- The servo's last gear and output shaft: takes 0.54 N m at stall to the horn, turns the angle sensor, and stops at the ends of travel.
- Datum: wheel's underside, z 0, mm.
- Driving pinion: 10 teeth, module 0.4, 20°, shift +0.35, z -0.4 to 2.6, centres 8.4; reduction 3.2. On its axis a 12.4 wheel turns, z -1.9 to -0.4.
- Upper bearing: bore 6, z 2.8 to 5.3, inner ring 7.2 outside. Lower: bore 3, z -10.6 to -7.6, inner ring 4.3.
- Sensor rotor below z -11.5: D-bore 3.0, flat 1.0 from the axis.
- Horn: 25-tooth spline, 5.9 over 5.3, seated on the shaft's end at z 9.8; M3 screw reaching 5 deep. Link pull 70 N at z 9.9.
- Fixed stops at ±96°, radius 3.9 to 7.0, z -7.6 to -5.8.
- Must lift out of both bearings by hand. 50,000 a year.

Wheel, spline, stop and sensor drive must keep their angles to each other, so I make them one piece: 42CrMo4, metal injection moulded with its teeth, then tapped, hardened and ground on the two bearing seats.

The wheel has 32 teeth and is 2.5 wide. At 84 N the pinion it meets sees about 300 MPa at the root, which asks for hardened steel on both sides.

Below the wheel the column is 4.0 thick. The neighbouring 12.4 wheel passes 0.2 away, so it can't be thicker. Its foot rests on the lower inner ring; a 7.0 collar stands 0.15 under the upper one, so the shaft can't be pinched.

The fin is 1.6 thick, reaches 5.6 and runs down the column to z -7.4, overlapping the stops by 1.6.

The seats are 5.995 and 2.995, a slip fit for changing gears. The tail's flat lies 1.03 from the axis, 0.03 tight in the rotor, with a ramp that turns the rotor into line. M3 is tapped 6 deep.

The part in CadQuery (millimetres):

```python
"""Output gear. Wheel, splined shaft and stop fin in one; z = 0 is the wheel's underside."""

import math
import cadquery as cq

DRAFT = 0.5
HIGH_SEAM = 18.4
LEAD_IN = 0.3
BREAK = 0.1
HORN_SCREW_D = 3.0
STAGES = [(0.3, 10, 35), (0.3, 10, 40), (0.3, 10, 40), (0.4, 10, 32)]
PRESSURE_ANGLE, SHIFT, ROOT_FILLET = 20, 0.35, 0.3  # in modules: pinions are shifted out, wheels in
WHEEL_THINNING = [0.05, 0.05, 0.04, 0.02]
THRUST = 0.2
WHEEL_Z, WHEEL_W = 26.0, 2.5
UPPER_BEARING, UPPER_BEARING_Z = (6.0, 10.0, 2.5), 28.8  # MR106, covered by the top case: bore, outside, width
LOWER_BEARING = (3.0, 7.0, 3.0)  # 683ZZ, shielded
ABUTMENT_Z = UPPER_BEARING_Z - 0.15
SEAT_D, JOURNAL_D = UPPER_BEARING[0] - 0.005, LOWER_BEARING[0] - 0.005  # g5: the shaft lifts out of both when gears are changed
COLUMN_D, ABUTMENT_D, TAIL_Z, FLAT_Z, CENTRE_D = 4.0, 7.0, 11.7, 15.2, 0.8
FIN_R, FIN_T = 5.6, 1.6
SPLINE_TEETH, SPLINE_D, SPLINE_ROOT, SPLINE_L = 25, 5.9, 5.3, 3.8  # 25T servo spline
THREAD_DEEP, TAP_DRILL, TAP_DRILL_DEEP = 6.0, 2.5, 7.0
HORN_TOP = 36.8
HORN_WEB = 1.0
SHAFT_TOP = HORN_TOP - HORN_WEB
POT_FLAT = 1.0
TAIL_FLAT = POT_FLAT + 0.03  # the acetal rotor grips the shaft's flat without play
FLAT_RAMP_L, FLAT_RAMP_H = 1.0, 0.25  # the ramp turns the rotor into line


def above(z):
    """A sketch plane at height z that extrudes upward."""
    return cq.Workplane("XY", origin=(0, 0, z))


def below(z):
    """A sketch plane at height z that extrudes downward; its y runs the other way."""
    return cq.Workplane(cq.Plane((0, 0, z), (1, 0, 0), (0, 0, -1)))


def tip_d(module, teeth, shift):
    return module * (teeth + 2 + 2 * shift)


def root_d(module, teeth, shift):
    return tip_d(module, teeth, shift) - 4.5 * module


def gear_plan(module, teeth, shift, thinning):
    """An involute spur gear with rounded roots, and a tooth on +x."""
    angle = math.radians(PRESSURE_ANGLE)
    pitch_r, tip_r, root_r = module * teeth / 2, tip_d(module, teeth, shift) / 2, root_d(module, teeth, shift) / 2
    base_r, round_r = pitch_r * math.cos(angle), ROOT_FILLET * module
    mid_r = (base_r + tip_r) / 2
    thick = module * (math.pi / 2 + 2 * shift * math.tan(angle)) - thinning
    round_turn = math.asin(round_r / (root_r + round_r))
    foot_r = (root_r + round_r) * math.cos(round_turn)

    def flank(k, r, side, beyond=0):
        roll = math.acos(min(1, base_r / r))
        half = thick / (2 * pitch_r) + math.tan(angle) - angle - math.tan(roll) + roll + beyond
        a = 2 * math.pi * k / teeth + side * half
        return r * math.cos(a), r * math.sin(a)

    plan = cq.Workplane("XY").moveTo(*flank(0, root_r, -1, round_turn))
    for k in range(teeth):
        middle = 2 * math.pi * k / teeth
        plan = (
            plan.radiusArc(flank(k, foot_r, -1), round_r)
            .lineTo(*flank(k, base_r, -1))
            .threePointArc(flank(k, mid_r, -1), flank(k, tip_r, -1))
            .threePointArc((tip_r * math.cos(middle), tip_r * math.sin(middle)), flank(k, tip_r, 1))
            .threePointArc(flank(k, mid_r, 1), flank(k, base_r, 1))
            .lineTo(*flank(k, foot_r, 1))
            .radiusArc(flank(k, root_r, 1, round_turn), round_r)
            .radiusArc(flank(k + 1, root_r, -1, round_turn), -root_r)
        )
    return plan.close()


def spline_points(play=0.0, turn=0.0):
    """The corners of the 25T servo spline, with a tooth at the angle turn."""
    tip, root = (SPLINE_D + play) / 2, (SPLINE_ROOT + play) / 2
    corners = [(r, math.radians(turn + (k + share) * 360 / SPLINE_TEETH))
               for k in range(SPLINE_TEETH) for r, share in ((root, -0.4), (tip, -0.1), (tip, 0.1), (root, 0.4))]
    return [(r * math.cos(a), r * math.sin(a)) for r, a in corners]


def flat_relief():
    """What the flat and its ramp take off the output gear's tail, seen from the side."""
    tail, end = TAIL_Z - WHEEL_Z, FLAT_Z - WHEEL_Z
    return cq.Workplane("XZ").polyline([
        (TAIL_FLAT - FLAT_RAMP_H, tail), (JOURNAL_D, tail), (JOURNAL_D, end), (TAIL_FLAT, end), (TAIL_FLAT, tail + FLAT_RAMP_L),
    ]).close()


module, _, teeth = STAGES[3]
top, tail, abutment, shoulder = (z - WHEEL_Z for z in (SHAFT_TOP, TAIL_Z, ABUTMENT_Z, HIGH_SEAM))
seat_r, journal_r = SEAT_D / 2, JOURNAL_D / 2

# Spline, its end chamfered
spline_end = cq.Solid.makeCone(
    SPLINE_ROOT / 2 + BREAK + SPLINE_L, SPLINE_ROOT / 2 + BREAK, SPLINE_L, pnt=cq.Vector(0, 0, top - SPLINE_L)
)
gear = above(top - SPLINE_L).polyline(spline_points()).close().extrude(SPLINE_L).intersect(cq.Workplane(obj=spline_end))

# Upper seat, abutment and wheel
gear = (
    gear.union(above(0).circle(seat_r).extrude(top - SPLINE_L))
    .union(above(0).circle(ABUTMENT_D / 2).extrude(abutment))
    .union(gear_plan(module, teeth, -SHIFT, WHEEL_THINNING[3]).extrude(WHEEL_W))
)

# Column, and the fin that meets the stops
gear = gear.union(below(0).circle(COLUMN_D / 2).extrude(-shoulder, taper=DRAFT)).union(
    below(0).rect(FIN_R, FIN_T, centered=(False, True)).extrude(-shoulder - THRUST, taper=DRAFT)
)

# Lower journal, with the flat that turns the potentiometer and a centre for grinding
journal = below(shoulder).circle(journal_r).extrude(shoulder - tail).faces("<Z").edges().chamfer(LEAD_IN)
centre = cq.Solid.makeCone(
    CENTRE_D / 2, BREAK, (CENTRE_D / 2 - BREAK) / math.tan(math.radians(30)), pnt=cq.Vector(0, 0, tail)
)
gear = gear.union(journal).cut(flat_relief().extrude(journal_r, both=True)).cut(cq.Workplane(obj=centre))

# M3 for the horn screw
gear = (
    gear.faces(">Z").workplane(origin=(0, 0, top))
    .cskHole(HORN_SCREW_D, HORN_SCREW_D + 4 * BREAK, 90, THREAD_DEEP)
    .faces(">Z").workplane(origin=(0, 0, top))
    .hole(TAP_DRILL, TAP_DRILL_DEEP)
)

result = gear
```
